A character display sits behind an arched keypad surround, and needs a clear pane that keeps spilt samples off it.

- The pane lies in a recess 88.6 x 23.6 mm and 0.5 mm deep, with 1 mm corners.
- The recess floor is part of a convex cylinder of 219.2 mm radius, whose axis runs along the long side.
- An opening of about 83 x 18 mm is centred in that floor. The display lies at least 2 mm behind it.
- A keypad film is bonded over the top, level with the recess's edge. Its window, on the same centre, is 82 x 17 mm and must be clear right across.
- 600 a year are needed.
- The outside is wiped with 70% ethanol, at 15 to 30 °C.

The pane closes a window, must be clear, and has to follow a gentle curve. Clear polyester film does all three and stands alcohol.

It can be cut flat on a steel-rule die and curved as it is bonded down. Bending 0.5 mm film to this radius strains its surface by only 0.25 / 219 = 0.11%, so it needs no forming. A rigid flat window would rock: the seat rises 0.3 mm across the pane's width.

The outline is 88 x 23 mm, 0.3 mm inside the recess on each side. It rests on a ledge about 2.5 mm wide all round, and the keypad film covers 3 mm of its rim. Liquid must pass both bonds to reach the display.

The thickness equals the recess depth, so the pane stands above the recess's edge only by its bond. With 0.05 mm transfer tape that is a step of 0.05 mm, which the keypad film can follow. The corners are rounded to 1 mm like those of the recess.

The model, in build123d:

```python
"""Display pane, drawn where it lies in the keypad surround: its centre is at x -70, y 78, and z points outward."""

from build123d import *

ADD, CUT, KEEP = Mode.ADD, Mode.SUBTRACT, Mode.INTERSECT
HALF_WIDTH = 290
ARCH_FRONT = 12
ARCH_BACK = 126
ARCH_R = 220
ARCH_H = 8
ARCH_MID = (ARCH_FRONT + ARCH_BACK) / 2
OVERLAY_SINK = 0.3
FILM = 0.5
DISPLAY_AT = (-70, 78)
WINDOW = (82, 17)
PANE = [v + k * (size / 2 + 3) for v, size in zip(DISPLAY_AT, WINDOW) for k in (-1, 1)]  # the overlay is bonded over its rim


def block(x0, x1, y0, y1, z0, z1, mode=ADD, r=0, taper=0, plane=Plane.XY):
    """A rectangle drawn at z0 and extruded to z1."""
    with BuildSketch(plane.offset(z0)) as plan:
        with Locations(((x0 + x1) / 2, (y0 + y1) / 2)):
            RectangleRounded(x1 - x0, y1 - y0, r) if r else Rectangle(x1 - x0, y1 - y0)
    extrude(plan.sketch, z1 - z0, taper=taper, mode=mode)


def arch(sink=0):
    with BuildPart() as drum:
        with Locations((0, ARCH_MID, ARCH_H - ARCH_R)):
            Cylinder(ARCH_R - sink, 2 * HALF_WIDTH, rotation=(0, 90, 0))
    return drum.part


box = PANE
sink = OVERLAY_SINK + FILM
t = FILM
r = 1

with BuildPart() as layer:
    block(*box, 0, ARCH_H + 2, r=r)
    add(arch(sink - t), mode=KEEP)
    add(arch(sink), mode=CUT)

result = layer.part
```
